Two 6000 ball bearings (10 × 26 × 8 mm) carry a Ø10 countershaft in a robot's belt drive, and this part keeps their inner rings apart. The housing holds the outer rings between a lip and a circlip, 28 mm from face to face, while a nut on the shaft clamps pulleys, inner rings and this part together with about 5 kN; the inner rings end at Ø15.1, beyond which the shields begin. It turns with the shaft at up to 690 rpm, and 500 a year are needed.

Length is what counts. The housing gives 28 mm and the bearings take 16 mm, so the spacer is 12 mm long. Too short, and the nut would load the balls sideways; too long, and the upper bearing would press on the circlip. It is therefore turned and parted from C45 bar, then faced to length in a step of its own.

The outside is Ø14. That stays on the inner rings, which end at Ø15.1, and can't rub on a shield. The bore of 10.1 mm slides over the shaft without trying to locate on it.

The spacer has 0.3 mm chamfers on its outer edges, and the bearings' inner rings are rounded at the bore by up to 0.6 mm. At worst, each end thus bears on a ring from 11.2 to 13.4 mm, about 42.5 mm². The nut's 5 kN makes about 118 MPa there, still low for C45, so the clamped stack stays tight.

CAD program (CadQuery, mm):

```python
"""Bearing spacer."""

import cadquery as cq

BEARING_SHOULDER = 14
BEARING_GAP = 12
SPACER_BORE = 10.1

outside = BEARING_SHOULDER
bore = SPACER_BORE
height = BEARING_GAP
size = 0.3

ring = (
    cq.Workplane("XY")
    .circle(outside / 2)
    .extrude(height)
    .edges("<Z or >Z")
    .chamfer(size)
    .faces(">Z")
    .workplane()
    .hole(bore)
)

result = ring
```
